- Sits under a stack of heat-sensing discs in a steam trap and passes their push to two springs. When the discs cool, it lifts the valve shaft.
- Depths are measured down from the face that carries the discs.
- Discs: 32 mm across with a 5.1 mm bore; they push with up to 40 N.
- Shaft: 4.8 mm, with an E-ring 7 mm across and 0.6 mm thick. The plate lifts this ring by its underside, at 7.5 mm.
- After the valve shuts, the plate must go down at least 6 mm more while shaft and ring stand still. The ring must not touch the discs.
- Outer spring: 15.4 mm inside, 18.2 mm outside, ending at 1 mm; up to 30 N.
- Inner spring: 10.4 mm inside, 12.2 mm outside, ending at 2.5 mm.
- A guide carried on the shaft, and moving with it, stands at 15 mm when cold.
- Hot condensate, 184 °C; 5,000 a year.

Two springs, a ring and the discs all meet here, so the plate is a stepped cup, turned from stainless 303 bar. The flange faces outward in the lathe, the steps are plunged behind it, and the piece is parted off.

The cup is 8 mm wide and 7.5 mm deep. Its 1 mm floor lifts the ring. When the plate goes down 6.5 mm past the shut valve, the ring's top is still 0.4 mm below the discs. The whole plate is 8.5 mm high, which leaves exactly that 6.5 mm above the guide.

The 19 mm flange is 1 mm thick and takes the outer spring. A 15 mm step centres that spring, and its underside takes the inner one, which fits round the 10 mm cup. Nesting the springs this way saves height. The 5 mm bore slides on the shaft.

The part in CadQuery (millimetres):

```python
"""Spring plate: z runs up from the cup's underside, and the face that carries the discs is at z = 8.5."""

import cadquery as cq

GUIDE_BORE = 5
PLATE_D, PLATE_T, PLATE_H, CUP_D, CUP_DEPTH = 19, 1, 8.5, 8, 7.5
RETURN_PILOT, OVER_PILOT, PILOT_H = 15, 10, 1.5  # spigots that centre the springs

flange = PLATE_H - PLATE_T
plate = (
    cq.Workplane("XY")
    .circle(OVER_PILOT / 2)
    .extrude(flange - PILOT_H)
    .faces(">Z")
    .workplane()
    .circle(RETURN_PILOT / 2)
    .extrude(PILOT_H)
    .faces(">Z")
    .workplane()
    .circle(PLATE_D / 2)
    .extrude(PLATE_T)
    .faces(">Z")
    .workplane()
    .cboreHole(GUIDE_BORE, CUP_D, CUP_DEPTH)
)

result = plate
```
